- Closes a bearing housing, holds the bearing sideways, and carries an angle sensor on one side of the machine. One design for both sides.
- Datum: the housing's outer face, outward positive.
- Housing: 84 across, bore 52, four screws M5 on a 72 circle.
- Bearing: the outer ring's face lies at −2. The inner ring turns and is 34 across. Shims of 42 × 52, from 0.1 to 1 thick and normally 0.5, go between ring and cap.
- Shaft: ends at −0.5. A 6 mm magnet in it stands out to +1.
- Sensor board: two M3 screws 24 apart. Its face should lie 3 from the magnet, with the chip underneath.
- Side load: 300 N.
- 40 a year.

Everything here is measured along the axis. A nose 1.5 long enters the bore and, with the usual 0.5 shim, just reaches the outer ring. It is a ring from 46 to 51.9 across, so it presses on the outer race and stays well off the turning one.

Inside the nose the face is cut back to +0.3, which leaves 0.8 to the shaft's end. The flange is 4 thick, and that puts the sensor board 3 from the magnet. A 14 hole in the middle takes the magnet and the chip.

The flange is 84 across like the housing, with four 5.5 holes. The two M3 threads are made in every cap, since one kind for both sides is simpler than a plain and a sensor version.

A 300 N side load is little for this section, so 6061 aluminium will do. It is turned from bar, then drilled and tapped in a jig.

The model, in CadQuery:

```python
"""Bearing cap. Bears on the outer ring through a shim, picked from 0.1 to 1 to take up the tolerances of the machine's other parts. z runs outward from the machine's middle plane; the housing's outer face, the brief's datum, is at z = 76."""

import cadquery as cq

SHAFT_SHOULDER = 59
HOUSING_D = 84
HOUSING_PCD = 72
HOUSING_TOP = 76
SHIM_T = 0.5
ENCODER_HOLES = 24

CLEAR = {3: 3.4, 4: 4.5, 5: 5.5, 6: 6.6, 8: 9, 10: 11, 12: 12.5}
CHAMFER = 0.5

ring, top = SHAFT_SHOULDER + 15 + SHIM_T, HOUSING_TOP + 4
profile = [
    (7, HOUSING_TOP + 0.3),
    (23, HOUSING_TOP + 0.3),
    (23, ring),
    (25.95 - CHAMFER, ring),
    (25.95, ring + CHAMFER),
    (25.95, HOUSING_TOP),
    (HOUSING_D / 2 - CHAMFER, HOUSING_TOP),
    (HOUSING_D / 2, HOUSING_TOP + CHAMFER),
    (HOUSING_D / 2, top - CHAMFER),
    (HOUSING_D / 2 - CHAMFER, top),
    (7 + CHAMFER, top),
    (7, top - CHAMFER),
]

cap = (
    cq.Workplane("XZ")
    .polyline(profile)
    .close()
    .revolve(360, (0, 0, 0), (0, 1, 0))
    .faces(">Z")
    .workplane(origin=(0, 0, top))
    .polarArray(HOUSING_PCD / 2, 45, 360, 4)
    .hole(CLEAR[5])
    .faces(">Z")
    .workplane(origin=(0, 0, top))
    .polarArray(ENCODER_HOLES / 2, 0, 360, 2)
    .hole(3)  # M3
)

result = cap
```
